- Turns the arm of a belt tensioner against its belt.
- Torque wanted: about 14 N m at the free stop, 25 at mid-travel and 36 at full lift, 40° from the first. The arm lifts clockwise, seen from the front.
- Room, from the pivot axis: a ring between radius 28.2 and 37.8 mm, and 34 mm of height between the base's ledge and the arm's roof. Inside radius 28.2 only the ends may pass. A brake shoe reaches out to the first turn and takes its side force.
- Each end is held by a rib with a rounded nose of 10.5 mm radius, centred 19 mm from the axis; one rib is on the base, the other on the arm, 216° clockwise of it at the free stop. The arm also has a post that bears on the outside of the end, 25 to 35 mm past the nose.
- Quantity: 100,000 a year.
- Greased housing, up to 110 °C.

From 14 to 36 N m in 40° means about 0.56 N m per degree, with 25° of winding already in it at the free stop.

- Round spring-steel wire of 7 mm, 3.6 turns on a 33 mm mean radius, gives that rate: 206,000 × 118 / 746 = 32,600 N mm per radian.
- At full lift the wire sees 32 × 36,500 / (π × 7³) = 1,080 MPa. A 6 mm wire would see 1,720, above its strength of about 1,700.
- The coil is left-handed, so lifting the arm winds it tighter. From the free stop to full lift it closes by 1 mm in radius, within the 1.3 mm free inside.
- Its pitch of 7.5 mm fills the 34 mm of height and leaves 0.5 mm between turns.
- Both ends bend inward by 70° round the noses. The front leg is 35 mm long, to reach the post.
- It is drawn as fitted at the free stop, with the 25° of winding in it. It must be coiled without them, to 3.53 turns on a 33.65 mm mean radius. Coiled as drawn, it would give no torque at the free stop and only about 22 N m at full lift.
- It is coiled on a wire former and phosphated. The load opens the rear hook, which is the weak spot.

The part in FreeCAD (millimetres):

```python
"""Spring, drawn as fitted at the free stop, wound by 25 degrees. z runs forward along the pivot axis from the middle of the rear wire, 3.5 mm above the ledge.
The rear hook leaves the coil on the x axis and lies on the base's ledge; the long front leg lies under the arm's roof."""

import math

import FreeCAD as App
import Part
from FreeCAD import Vector

LEDGE_Z = 6
ROOF_Z = 40
WIRE_D = 7
COIL_R = 33
COILS = 3.6
HOOK_R = 14
HOOK_BEND = 70
REAR_LEG = 14
FRONT_LEG = 35
PITCH = (ROOF_Z - LEDGE_Z - WIRE_D) / COILS


def polar(radius, angle, z=0):
    a = math.radians(angle)
    return Vector(radius * math.cos(a), radius * math.sin(a), z)


def hook(angle, z, bend, leg):
    """Points of a hook from the coil's end outwards: start, middle and end of the bend, tip of the leg."""
    center = polar(COIL_R - HOOK_R, angle, z)
    start, middle, end = (center + polar(HOOK_R, angle + turn) for turn in (0, bend / 2, bend))
    tip = end + polar(leg, angle + bend + math.copysign(90, bend))
    return start, middle, end, tip


coil = Part.makeHelix(PITCH, COILS * PITCH, COIL_R, 0, True)
rear_start, rear_middle, rear_end, rear_tip = hook(0, 0, HOOK_BEND, REAR_LEG)
front_start, front_middle, front_end, front_tip = hook(-360 * COILS, COILS * PITCH, -HOOK_BEND, FRONT_LEG)

path = Part.Wire(
    [
        Part.LineSegment(rear_tip, rear_end).toShape(),
        Part.Arc(rear_end, rear_middle, rear_start).toShape(),
        *coil.Edges,
        Part.Arc(front_start, front_middle, front_end).toShape(),
        Part.LineSegment(front_end, front_tip).toShape(),
    ]
)

profile = Part.Wire([Part.Circle(rear_tip, rear_end - rear_tip, WIRE_D / 2).toShape()])
result = path.makePipeShell([profile], True, False)
Part.show(result)
```
